A small solar-driven model has its gearbox hung between two cross walls. This is the front one. Heights are above the ground; sideways sizes are from the middle, left positive.

- The body's side walls are 50 mm apart, with upright slots for tabs 5 mm high, centred at 37 and 55.
- The deck's underside is at 64.
- Four upright 2 mm plates end in this wall, each with tabs 6 mm high. The gear frames are at -13 and 5, with tabs at 28 and 48. The motor's cradle is at 13, with a tab at 48. The motor's keeper is at 19.6, with a tab at 39.
- With the motor stalled, the frames push this wall up with about 1 N.
- The gears mesh only if the frames stay upright and in place.
- It is pushed together by hand, without glue. The kit sells 20,000 a year.

Position matters more than strength here, since 1 N is little for any sheet. I cut every slot and tenon in one laser pass from 2 mm plywood, so that their spacing doesn't depend on a second set-up.

The plate is 50 mm wide and reaches from 21 to 64, where the deck closes it. Two tenons on each side, 18 mm apart, keep it from rocking in the walls.

Each gear frame gets two slots 20 mm apart, which hold it upright. Cradle and keeper need one each. All six slots are 5.91 x 1.91 mm for tabs of 6 x 2, so they grip in both directions and leave no play. The lowest slots end at 25, which leaves 4 mm of wood below them. Nothing else is cut out, as lightening holes would save almost nothing.

CAD program (OpenSCAD, mm):

```openscad
// Front bulkhead, drawn lying flat: x is the distance to the left of the middle, y the height above the ground.

$fn = 96;

PLY = 2.0;  // measured for each batch of sheet; every slot follows it
GRIP = 0.09;  // mortises, notches and eyes are this much tight; the laser strays by as much, so each batch is set by a sample
GAP = 0.3;  // between pieces whose spacing mortises fix
LEAD = 0.3;  // chamfer on the tip of a tenon
AFT = 90;
FORE = -90;
FLOAT = 0.2;  // end float, a side
INNER = 25;  // half the width between the walls
DECK_TOP = 66;
BULKHEAD_Z = [21, DECK_TOP - PLY];
BULKHEAD_TENON = 5;
FRONT_BULKHEAD_TENONS = [37, 55];
GEAR_HUB_L = 4.8;
GEAR_FACE = 2;
GEAR_PINION_L = 4.8;
COMPOUND_L = GEAR_HUB_L + GEAR_FACE + GEAR_PINION_L;
GEAR_WASHERS = 2;
GEAR_ROOM = COMPOUND_L + GEAR_WASHERS * PLY + 2 * FLOAT;
MOTOR_Y = 6;
CRADLE_Y = 13;
FRAME_FACES = [MOTOR_Y - PLY - GEAR_ROOM, MOTOR_Y - PLY];
FRAME_Y = [FRAME_FACES[0] - PLY / 2, FRAME_FACES[1] + PLY / 2];
FRAME_TENONS = [28, 48];
FRAME_TENON = 6;
MOTOR_L = 12.3;
KEEPER_Y = MOTOR_Y + MOTOR_L + GAP + PLY / 2;
KEEPER_Z = 39;

// A place and a direction in a flat view.
module at(x, y, turn = 0) {
    translate([x, y]) rotate(turn) children();
}

module panel(x0, x1, y0, y1) {
    translate([x0, y0]) square([x1 - x0, y1 - y0]);
}

// A tenon with a chamfered tip, standing on the edge at x, y.
module tenon(x, y, way, width, length = PLY) {
    at(x, y, way)
        polygon([
            [width / 2, -LEAD],
            [width / 2, length - LEAD],
            [width / 2 - LEAD, length],
            [-width / 2 + LEAD, length],
            [-width / 2, length - LEAD],
            [-width / 2, -LEAD]
        ]);
}

// A slot that is tight on the thickness of the sheet and, since that varies, on the width of its tenon.
module mortise(x, y, length, turn = 0) {
    at(x, y, turn) square([length - GRIP, PLY - GRIP], center = true);
}

// Every plate lies evenly about its own middle plane.
linear_extrude(height = PLY, center = true)
    difference() {
        union() {
            panel(-INNER, INNER, BULKHEAD_Z[0], BULKHEAD_Z[1]);
            for (z = FRONT_BULKHEAD_TENONS) {
                tenon(-INNER, z, AFT, BULKHEAD_TENON);  // right
                tenon(INNER, z, FORE, BULKHEAD_TENON);  // left
            }
        }
        for (y = FRAME_Y, z = FRAME_TENONS)
            mortise(y, z, FRAME_TENON, 90);
        mortise(CRADLE_Y, FRAME_TENONS[1], FRAME_TENON, 90);
        mortise(KEEPER_Y, KEEPER_Z, FRAME_TENON, 90);
    }
```
